The steel axles of a toy robot run through ABS gearbox walls, which would wear if the steel ran on them directly. Design what goes between. Distances are from the wall's inner face.
- Axle: 3 mm, plated, at up to 103 rpm, touched with grease once at assembly.
- Wall: a 4.8 mm seat, 2.7 mm deep, with a narrower way through beyond it.
- A collar or gear on the axle turns 1.0 mm inside the wall and pushes against this part. It needs about 0.2 mm of end play.
- The recess round the seat is 6.7 mm wide.
- Load: 25 N across the axle with a hand on the robot, and 99 N at worst, standing still.
- It must stay in place while the gearbox is open.
- 80,000 a year.

Acetal runs well on steel with little grease, and at 80,000 a year a small moulding costs next to nothing.

The body is 4.9 mm across in the 4.8 mm seat, so it presses in and stays put with the case open. It is 2.6 mm long, just short of the seat's floor, and a 0.3 mm chamfer starts it. A flange, 6.4 mm across and 0.8 mm thick, takes the end thrust and leaves the 0.2 mm of play in the 1.0 mm available.

The bore is moulded at 3.25 mm. Pressing closes it by about 0.05, which leaves the axle 0.2 mm of play. Flange and body together bear over 3.4 mm, less the 0.2 mm chamfer at the bore's mouth: 25 N / (3 x 3.2) is 2.6 MPa, and the 99 N case is 10.3 MPa at standstill. Body and bore are formed in the same mould half, so they run true to each other.

CAD program (FreeCAD, mm):

```python
"""Axle bush."""

import FreeCAD as App
import Part
from FreeCAD import Vector

LEAD_IN = 0.3
AXLE_D = 3
AXLE_PLAY = 0.25
BUSH_D, BUSH_L, BUSH_GRIP, FLANGE_D, FLANGE_T = 4.8, 2.6, 0.1, 6.4, 0.8


def rims(part, d, z):
    """The round edges of one diameter at one height."""
    return [e for e in part.Edges if isinstance(e.Curve, Part.Circle) and abs(2 * e.Curve.Radius - d) < 0.12 and abs(e.Curve.Center.z - z) < 0.01 and abs(e.Curve.Axis.z) > 0.99]


bush = Part.makeCylinder(FLANGE_D / 2, FLANGE_T, Vector(0, 0, -FLANGE_T))
bush = bush.fuse(Part.makeCylinder((BUSH_D + BUSH_GRIP) / 2, BUSH_L)).removeSplitter()
bush = bush.makeChamfer(LEAD_IN, rims(bush, BUSH_D + BUSH_GRIP, BUSH_L))
bush = bush.cut(Part.makeCylinder((AXLE_D + AXLE_PLAY) / 2, BUSH_L + FLANGE_T + 2, Vector(0, 0, -FLANGE_T - 1)))
bush = bush.makeChamfer(0.2, rims(bush, AXLE_D + AXLE_PLAY, -FLANGE_T))

result = bush
Part.show(result)
```
